- What it does: carries a steering gear motor above a rack housing, in line with the pinion.
- Datum: the housing's top face, on the pinion's axis. Angles count from straight ahead.
- Housing: four M5 threads, 11 deep, on a 72 circle at 36, 144, 216 and 324 degrees. The pinion's upper bearing, 47 mm outside, stands 3 mm proud. Its outer ring must be held down; its inner ring turns.
- Motor: its face lies 32 mm up, with a 32 × 4 pilot and four M5 threads, 10 deep, on a 44 circle at 45 degrees and every 90 from there.
- Between them turns a 25 mm coupling. Its two M6 set screws, 11 and 20 mm up, are tightened from behind after assembly.
- A wall stands 50 mm ahead of the axis.
- Torque: 16 N m at most. Spray from below; the inside is packed with grease.
- 100 a year.

Nearly every face is round about one axis, so this is a lathe part in 6061, drilled afterwards. A 47 mm recess, 3 mm deep, centres it on the bearing and presses on the outer ring only; a 1 mm relief inside keeps it off the inner ring. The 32 mm bore takes the motor's pilot and clears the coupling by 3.5 mm.

The foot is 84 mm across and 7 thick, and clears the wall by 8 mm. The neck is 58 mm across, because the motor's screws must run inside it: 9.5 mm counterbores from below leave 8 mm under their heads. The motor therefore goes on first, at the bench.

At 16 N m each motor screw has to hold 16 / 0.022 / 4 = 182 N, which friction carries. Two 7 mm holes at the rear let the key reach the set screws; rubber plugs then keep the grease in.

The part in FreeCAD (millimetres):

```python
"""Motor flange. Centred by the pinion's upper bearing, whose outer ring it holds down. Its bore is packed with grease, and both its faces take sealant."""

from math import cos, radians, sin

import FreeCAD as App
import Part
from FreeCAD import Vector

X, Z = Vector(1, 0, 0), Vector(0, 0, 1)
CLEAR = {3: 3.4, 4: 4.5, 5: 5.5, 6: 6.6, 8: 9, 10: 11}  # ISO 273 clearance holes
LEAD_IN = 0.5
HOUSING_Z = (156, 204)
FLANGE_PCD = 72
MOTOR_PCD = 44
STEER_MOTOR_Z = 236
GRUB_Z = (215, 224)
MOTOR_NECK_D = 58
GRUB_HOLE = 7


def polar(radius, angles):
    return [(radius * cos(radians(a)), radius * sin(radians(a))) for a in angles]


def turn(*profile, start=0):
    """Revolves a half section of (radius, z) points about z, from a start angle."""
    points = [Vector(r, 0, z) for r, z in profile]
    face = Part.Face(Part.makePolygon(points + points[:1]))
    return face.rotated(Vector(0, 0, 0), Z, start).revolve(Vector(0, 0, 0), Z, 360)


def rod(d, length, start=(0, 0, 0), along=Z):
    return Part.makeCylinder(d / 2, length, Vector(*start), along)


FLANGE_T = 7
DIAGONALS = (45, 135, 225, 315)
FLANGE_SCREWS = polar(FLANGE_PCD / 2, (36, 144, 216, 324))

height = STEER_MOTOR_Z - HOUSING_Z[1]
# the seam starts on a diagonal, where a motor screw's hole cuts it out of the lead-in
flange = turn(
    (24, 0), (42, 0), (42, FLANGE_T), (MOTOR_NECK_D / 2, FLANGE_T),
    (MOTOR_NECK_D / 2, height), (16, height), (16, 4), (21, 4),
    (21, 3), (23.5, 3), (23.5, LEAD_IN),
    start=DIAGONALS[0],
)
for z in GRUB_Z:
    flange = flange.cut(rod(GRUB_HOLE, MOTOR_NECK_D, (0, 0, z - HOUSING_Z[1]), -X))  # for the coupling's set screws; rubber plugs close them
for x, y in FLANGE_SCREWS:
    flange = flange.cut(rod(CLEAR[5], 2 * FLANGE_T, (x, y, -FLANGE_T)))
for x, y in polar(MOTOR_PCD / 2, DIAGONALS):
    flange = flange.cut(rod(CLEAR[5], height, (x, y, 0)))
    flange = flange.cut(rod(9.5, height - 8, (x, y, 0)))

result = flange.removeSplitter()
Part.show(result)
```
